Each suspension arm of a rover turns on a 20 mm steel axle in two sealed 6004 bearings (20 × 42 × 12 mm). A nut on the axle clamps the inner rings together, and this piece keeps them apart.

- The housing's shoulders hold the outer rings 44 mm apart, face to face.
- The inner rings are 27 mm across; the seals begin just outside that.
- The housing's bore around the piece is 37 mm at its narrowest.
- The nut's clamp force is 10 kN.
- The bearings must turn freely when the nut is tight.
- Two a year.

The length does the work. Under the tight nut it must still match the 44 mm between the housing's shoulders: then the inner rings are locked to the axle without pressing the balls sideways. That calls for two true, parallel faces, so the piece is turned from aluminium bar and faced to length.

A 20.5 mm bore slides over the axle. The 26 mm outside stays within the 27 mm inner rings, so nothing rubs on the seals. The wall between them is 2.75 mm, a section of 201 mm², and 10 kN gives 50 MPa. Aluminium 6061-T6 carries that easily, but it gives a little: 50 MPa × 44 mm / 69,000 MPa is 0.03 mm. A piece of exactly 44 mm, as drawn, ends up that much short, and one cut shorter still could bind the bearings. So measure each housing between its shoulders, and face its spacer 0.03 to 0.06 mm longer than that.

CAD program (build123d, mm):

```python
"""Bearing spacer."""

from build123d import *

AXLE_D, PIVOT_BEARING = 20, (20, 42, 12)
PIVOT_IN = 250
PIVOT_OUT = 318


def outline(points, radius=0, plane=Plane.XY):
    with BuildSketch(plane, mode=Mode.PRIVATE) as shape:
        Polygon(*points, align=None)
        if radius:
            fillet(shape.vertices(), radius)
    return shape.sketch


def turn(profile):
    """Revolves (radius, z) points about z."""
    revolve(outline(profile, plane=Plane.XZ), Axis.Z)


def tube_profile(inside, outside, length, z=0):
    return [(inside / 2, z), (outside / 2, z), (outside / 2, z + length), (inside / 2, z + length)]


AXLE_SLEEVE = (AXLE_D + 0.5, 26)  # inside, outside
PIVOT_L = PIVOT_OUT - PIVOT_IN
PIVOT_W = PIVOT_BEARING[2]
SPACER_L = PIVOT_L - 2 * PIVOT_W

with BuildPart() as spacer:
    turn(tube_profile(*AXLE_SLEEVE, SPACER_L))

result = spacer.part
```
